At the back of an indoor robot, one panel carries everything that has to do with charging, and it closes a 132 x 82 mm window in the outer shell from behind. Taking the base plate's top and the robot's axis as datum, its face lies 270 mm back; it holds a contact block by two M4 at ±51, 51 up, whose live M4 nuts stand at ±24, a 19 mm push button at 40 to the right, a 16 mm socket at 40 to the left and a 12 mm infrared receiver between them, all 92 up, while the window's centre is 71 up. It is fixed by two M4 at ±40, 248 back; a bumper ring of 281 mm inside radius, whose top is 15.5 up, moves in by 2.9 mm behind it, and docking pushes on the contacts with 86 N. Yearly need: 150.

The panel is an L of 2 mm mild steel, laser-cut and bent once: a 34 mm foot on the base plate and a face up to 118 mm.

The docking push acts 50 mm above the foot, which makes 4,300 N mm. At the foot's screws 95 mm of sheet is left, so the stress is 4,300 / 63 = 68 MPa.

The face is 140 mm wide and laps the shell's window by 4 mm a side. At that width its lower corners would stand at radius 279, only 2 mm from the bumper ring, which needs 2.9. Up to 22 mm height the panel is therefore only 104 wide, and its corners stand at 275.

The holes for the contacts' nuts are 18 mm, which keeps about 5 mm between live metal and the sheet. The three holes above them fit the barrels of button, socket and receiver with 0.2 mm to spare.

CAD program (FreeCAD, mm):

```python
"""Dock panel. z = 0 is the floor, 74 under the base plate's top; y points to the robot's back, x to its left."""

import math

import FreeCAD as App
import Part
from FreeCAD import Vector

BASE_Z = 70
BASE_T = 4
BASE_TOP = BASE_Z + BASE_T
SHEET = 2
DOCK_Y, DOCK_W, DOCK_TOP, DOCK_FOOT, DOCK_BOLTS = 270, 140, 192, 34, (40, 248)  # rear panel with the charging contacts
DOCK_FOOT_W, DOCK_STEP, DOCK_STEP_R = 104, 22, 4  # it is narrower behind the rim, which needs room to give
DOCK_Z = 125
DOCK_BLOCK_BOLT_X = 51
CONTACT_X = 24
SWITCH_X = 40
SWITCH_Z = 166
RECEIVER = (12, 20, 17, 4)
CLEAR = {2: 2.4, 3: 3.4, 3.5: 3.8, 4: 4.5, 5: 5.5, 6: 6.6, 8: 9}
X, Y, Z = Vector(1, 0, 0), Vector(0, 1, 0), Vector(0, 0, 1)
SIDES = (1, -1)


def pierced(shape, d, way, points, reach=8):
    """Holes through a wall that lies within reach of the points."""
    return shape.cut([Part.makeCylinder(d / 2, 2 * reach, p - way * reach, way) for p in points])


def folded(t, start, corner, end):
    """The section of a sheet folded up from start to end, with its outer faces meeting at the corner.
    Its inside bend radius is its thickness."""
    (y0, _), (y1, z0), (_, z1) = start, corner, end
    r = 2 * t  # outside bend radius
    yc, zc = y1 - r, z0 + r
    k = math.sqrt(0.5)

    def point(y, z):
        return Vector(0, y, z)

    outer = Part.Arc(point(yc, z0), point(yc + r * k, zc - r * k), point(y1, zc))
    inner = Part.Arc(point(y1 - t, zc), point(yc + t * k, zc - t * k), point(yc, z0 + t))
    edges = [
        Part.LineSegment(point(y0, z0), point(yc, z0)),
        outer,
        Part.LineSegment(point(y1, zc), point(y1, z1)),
        Part.LineSegment(point(y1, z1), point(y1 - t, z1)),
        Part.LineSegment(point(y1 - t, z1), point(y1 - t, zc)),
        inner,
        Part.LineSegment(point(yc, z0 + t), point(y0, z0 + t)),
        Part.LineSegment(point(y0, z0 + t), point(y0, z0)),
    ]
    return Part.Face(Part.Wire([e.toShape() for e in edges]))


DOCK_HOLES = [(s * DOCK_BOLTS[0], DOCK_BOLTS[1]) for s in SIDES]

section = folded(SHEET, (DOCK_Y - DOCK_FOOT, BASE_TOP), (DOCK_Y, BASE_TOP), (DOCK_Y, DOCK_TOP))
section.translate(X * (-DOCK_W / 2))
panel = section.extrude(X * DOCK_W)

step_w = DOCK_W - DOCK_FOOT_W
for s in SIDES:
    corner = Vector(s * DOCK_W / 2 - step_w / 2, DOCK_Y - DOCK_FOOT, BASE_TOP - DOCK_STEP)
    step = Part.makeBox(step_w, DOCK_FOOT, 2 * DOCK_STEP, corner)
    step = step.makeFillet(DOCK_STEP_R, [e for e in step.Edges if e.BoundBox.YLength > 1])
    panel = panel.cut(step)

panel = pierced(panel, CLEAR[4], Z, [Vector(*p, BASE_TOP) for p in DOCK_HOLES])
panel = pierced(panel, 19.2, Y, [Vector(-SWITCH_X, DOCK_Y, SWITCH_Z)])  # 19 mm push button
panel = pierced(panel, 16.2, Y, [Vector(SWITCH_X, DOCK_Y, SWITCH_Z)])  # GX16 socket
panel = pierced(panel, RECEIVER[0] + 0.2, Y, [Vector(0, DOCK_Y, SWITCH_Z)])
panel = pierced(panel, 18, Y, [Vector(s * CONTACT_X, DOCK_Y, DOCK_Z) for s in SIDES])
panel = pierced(panel, CLEAR[4], Y, [Vector(s * DOCK_BLOCK_BOLT_X, DOCK_Y, DOCK_Z) for s in SIDES])

result = panel.removeSplitter()
Part.show(result)
```
